- A picture card drops into a toy robot's head; this piece stops it and holds it before eight optical sensors, so that its printed code reads right.
- Sizes in mm: heights from the table, depths from the card's middle plane, widths from the centre line.
- Card: 52 wide, 0.5 thick, its corners rounded to a radius of 3. It arrives from a slot 55 × 1.8 that ends at height 108, and must stop with its foot at 99.5.
- Behind: a flat bracket face, 0.6 from the middle plane.
- In front: the sensor board's face, 2.8 from the middle plane, 54 wide. Sensors are 1.5 tall, 6 apart, at height 103.5.
- Two 2.2 screws pass through board and guide into the bracket, at ±23, height 94.5.
- A child may push the card down with 20 N.
- Needed a year: 100,000.

Reading depends on where the card stands, so the guide sets its side play, depth and height. The rails are 52.6 mm apart, which leaves 0.3 mm on each side, little against a sensor pitch of 6 mm. They are 1.2 mm deep and close against the bracket, so the card can't leave the sensors' range. A sill across the foot stops it at 99.5 mm and spreads the 20 N over its width.

The front plate is 1.2 mm thick, with a 4.2 mm window for each sensor. The 1.8 mm bars between them screen each sensor from its neighbours. The sensors' tops lie 0.7 mm behind the running face, so the card can't scrape them.

The slot above is wider than the rails. Their tops therefore flare by 1.1 mm a side, and the plate's upper edge is chamfered. The flared mouth is 54.8 mm wide, 0.1 mm a side less than the slot; the card's round corners slide over that step. Bosses at the screws and two short ribs carry the board at its depth. It is an ABS moulding that parts at the running face, in black, as pale plastic would let light through the bars.

The model, in CadQuery:

```python
"""Card guide. Its z points to the rear, from the card's middle plane; y is the height over the table."""

import math
import cadquery as cq

DRAFT = 0.6
CLEAR_D = 2.6
BOSS_D = 4.4
CARD_Y = 15.5
CARD_Z = 99.5
GUIDE_W, GUIDE_GAP, GUIDE_T, GUIDE_TOP, GUIDE_STAND = 52.6, 1.2, 1.2, 108, 1
SENSORS, SENSOR_PITCH, SENSOR_Z = 8, 6, 103.5
READER_SCREW_X = 23
READER_SCREW_Z = 94.5
READER_Y = CARD_Y - GUIDE_GAP / 2 - GUIDE_T - GUIDE_STAND


def lean(high):
    return abs(high) * math.tan(math.radians(DRAFT))


def both_sides(*points):
    return [(side * x, y) for x, y in points for side in (1, -1)]


def pin(x, y, d, start, end):
    """A plain cylinder along z."""
    return cq.Workplane("XY", origin=(x, y, start)).circle(d / 2).extrude(end - start)


def post(x, y, d, root, tip):
    """A drafted post along z, d across at its tip."""
    direction = cq.Vector(0, 0, 1 if tip > root else -1)
    cone = cq.Solid.makeCone(d / 2 + lean(tip - root), d / 2, abs(tip - root), cq.Vector(x, y, root), direction)
    return cq.Workplane(obj=cone)


def rib(x, y, root, tip):
    """A drafted block along z, from x[0] to x[1] and y[0] to y[1] at its tip."""
    width, height, g = x[1] - x[0], y[1] - y[0], lean(tip - root)
    return (
        cq.Workplane("XY", origin=((x[0] + x[1]) / 2, (y[0] + y[1]) / 2, root))
        .rect(width + 2 * g, height + 2 * g)
        .workplane(offset=tip - root)
        .rect(width, height)
        .loft(ruled=True)
    )


def card_lead_in():
    """The section of the chamfer on the guide's plate."""
    face = -GUIDE_GAP / 2
    return (
        cq.Workplane("YZ")
        .polyline([(GUIDE_TOP - 1.2, face), (GUIDE_TOP + 1.2, face - 1.2), (GUIDE_TOP + 1.2, face)])
        .close()
    )


half, face, back = GUIDE_W / 2, -GUIDE_GAP / 2, READER_Y - CARD_Y
sill = CARD_Z - 1.5

guide = rib((-half - 2, half + 2), (sill, GUIDE_TOP), face, face - GUIDE_T)

post_top = [(half + 1.1, GUIDE_TOP), (half, GUIDE_TOP - 2), (half, CARD_Z)]
rails = [(half + 2, sill), (half + 2, GUIDE_TOP), *post_top]
guide = guide.union(
    cq.Workplane("XY", origin=(0, 0, face))
    .polyline([*rails, *[(-x, y) for x, y in rails[::-1]]])
    .close()
    .extrude(GUIDE_GAP)
)  # rails and sill

for x, z in both_sides((READER_SCREW_X, READER_SCREW_Z)):
    edge = math.copysign(half, x)
    guide = (
        guide.union(rib((x - 2.8, x + 2.8), (z - 2.8, sill + 0.5), -face, face - GUIDE_T))
        .union(post(x, z, BOSS_D + 0.6, face - GUIDE_T, back))
        .cut(pin(x, z, CLEAR_D, back, -face))
        .union(rib((edge - 0.6, edge + 0.6), (SENSOR_Z - 3, SENSOR_Z + 3), face - GUIDE_T, back))  # the board rests on these
    )

guide = guide.cut(
    cq.Workplane("XY", origin=(0, SENSOR_Z, face))
    .rarray(SENSOR_PITCH, 1, SENSORS, 1)
    .box(4.2, 4.2, 2 * GUIDE_T + 0.2)
)  # a window for each sensor
guide = guide.cut(card_lead_in().extrude(half, both=True))

result = guide
```
